A steel panel with the cable sockets closes the back of a robot's junction box, and the joint has to keep out grinding dust and oily mist. The panel is 154 x 172 mm with 6 mm corners. The opening behind it is 118 x 144 mm, on the same centre. Six M5 screws hold the panel, at 68 mm to either side and at heights of -77, 0 and +77 mm from that centre. The panel is taken off for wiring, so the seal must stay in place on the box and survive being closed again. The finished joint is to be 1.7 mm thick. 400 a year.

Oily mist points to nitrile rubber, which withstands it and springs back when the panel has been off. A solid sheet of 2 mm, pressed to 1.7, would be squeezed by 15 percent. That is enough to fill the unevenness of two painted sheets, but solid rubber is too stiff for this panel. It presses back with at least 0.6 MPa, and the top and bottom screws stand 136 mm apart. Under that pressure the 3 mm steel would bow by 5 x 0.6 x 136^4 / (32 x 210,000 x 3^3) = 5.7 mm between them, or by a fifth of that, 1.1 mm, if the screws held it quite stiffly. The squeeze would be only 0.3 mm, so a solid sheet cannot be relied on to seal at the middle of the top and bottom.

The frame is therefore cut from soft closed-cell nitrile sponge of 3 mm. Sponge alone would not set the joint's thickness, so the box's designer is asked for a steel ring of 8 x 5.3 x 1.7 mm at each screw, glued to the box, which stops the panel at 1.7 mm. Such sponge presses back with about 0.1 MPa, so the panel bows by 0.9 mm at most, out of a squeeze of 1.3 mm.

The frame covers the whole land between the panel's edge and the opening. It is 18 mm wide at the sides and 14 at the top and bottom, and it can be glued to the box on that full width. The six holes are 8 mm, to fit round the rings, which also keep the screws from dragging on the rubber. At the middle screws 5 mm of rubber remains on both sides of the hole, so dust cannot creep in there from the panel's edge. The rubber does not seal the thread itself, which goes right through the box's wall: each screw needs a bonded sealing washer under its head. It is a flat shape with one window, so a simple cutting die makes it in one stroke.

The part in CadQuery (millimetres):

```python
"""Panel gasket."""

import cadquery as cq

BOX_OPENING = (2 * 59, 2 * 72)
PANEL, PANEL_BOLTS = (2 * 77, 2 * 86), [(u, v) for u in (-68, 68) for v in (-77, 0, 77)]
CORNER_RADIUS = 6
THICK = 3  # closed-cell nitrile sponge, pressed to 1.7
STOP_RING_D = 8  # steel rings on the box, which stop the panel


def flat_piece(size, thick):
    return cq.Workplane("XY").rect(*size).extrude(thick).edges("|Z").fillet(CORNER_RADIUS)


result = (
    flat_piece(PANEL, THICK)
    .cut(flat_piece(BOX_OPENING, THICK))
    .cut(cq.Workplane("XY").pushPoints(PANEL_BOLTS).circle(STOP_RING_D / 2).extrude(THICK))
)
```
